We need the front cap of a hand-held nail drill. It closes the nose round the spinning chuck, keeps acrylic dust out, and comes off by hand for cleaning with alcohol. The user looks past it at the nail.

Datum: the nose's front face, 13.6 mm across.
- Behind the datum the nose has an M11 × 0.5 internal thread, 4.8 mm long.
- A 10 mm dust ring spins from 4.9 mm behind the datum. Do not touch it.
- A 5.95 mm spindle runs through the cap at up to 30,000 rpm and ends 5.1 mm ahead of the datum.
- The 5.2 mm chuck head inside it ends 6.6 mm ahead, and moves up to 0.9 mm further forward to open.

The cap carries only hand tightening. Do not stand proud of the nose's diameter. 20,000 a year.

The cap must not rub, so it hinders the dust with a narrow gap and does not seal fully. A 6.5 mm bore leaves 0.28 mm round the 5.95 mm spindle, and the chuck head passes through it when it opens. The gap holds back chips, but fine acrylic dust, mostly under 0.1 mm, can pass. The dust ring spinning behind the cap throws it outward, and what gathers there is wiped out with the cap off.

It is turned from 6061 aluminium, tumbled and anodised, which suits a light part that is handled and wiped. The body is 6.6 mm long, level with the closed chuck head. Its front tapers from 12.8 to 8.5 mm over 3 mm to open the view of the nail, and still leaves a 1 mm rim round the bore.

The rear edge is 13.5 mm across, just under the nose's 13.6 mm, so no step catches the finger. The threaded spigot reaches 4.4 mm into the nose and stops 0.5 mm short of the spinning dust ring. A 1 mm relief behind the shoulder lets the thread run out and the cap seat squarely.

The part in OpenSCAD (millimetres):

```openscad
// Nose cap.
//
// The origin is on the axis at the cap's front face, 6.6 mm ahead of the brief's datum; depths run back along -z.

$fn = 96;

EDGE = 0.2;
RELIEF_W = 1;  // behind the fine threads
RELIEF_DEEP = 0.35;
TIP_FACE = 8.5;
TIP_D = 12.8;
TIP_BEVEL = 3;
TIP_L = 6.6;
TIP_HOLE = 6.5;
TIP_THREAD = 11;
TIP_END = 11;
NOSE_D1 = 13.6;
TIP_OUTLINE = [
    [TIP_FACE, 0],
    [TIP_D, TIP_BEVEL],
    [NOSE_D1 - 0.1, TIP_L - EDGE],
    [NOSE_D1 - 0.1 - 2 * EDGE, TIP_L],
    [TIP_THREAD, TIP_L],
    [TIP_THREAD, TIP_END - 0.4],
    [TIP_THREAD - 0.8, TIP_END]
];
eps = 0.01;

// The half section between an outline and the axis.
module half(outline) {
    points = [for (p = outline) [p[0] / 2, -p[1]]];
    polygon(concat(points, [[0, points[len(points) - 1][1]], [0, points[0][1]]]));
}

// The half section of a groove with floor diameter d.
module groove(d, start, width) {
    translate([d / 2, -start - width])
        square([2, width]);
}

module cap() {
    rotate_extrude()
        difference() {
            half(TIP_OUTLINE);
            groove(TIP_THREAD - 2 * RELIEF_DEEP, TIP_L, RELIEF_W);
            translate([-eps, -TIP_END - eps])
                square([TIP_HOLE / 2 + eps, TIP_END + 2 * eps]);
        }
}

cap();
```
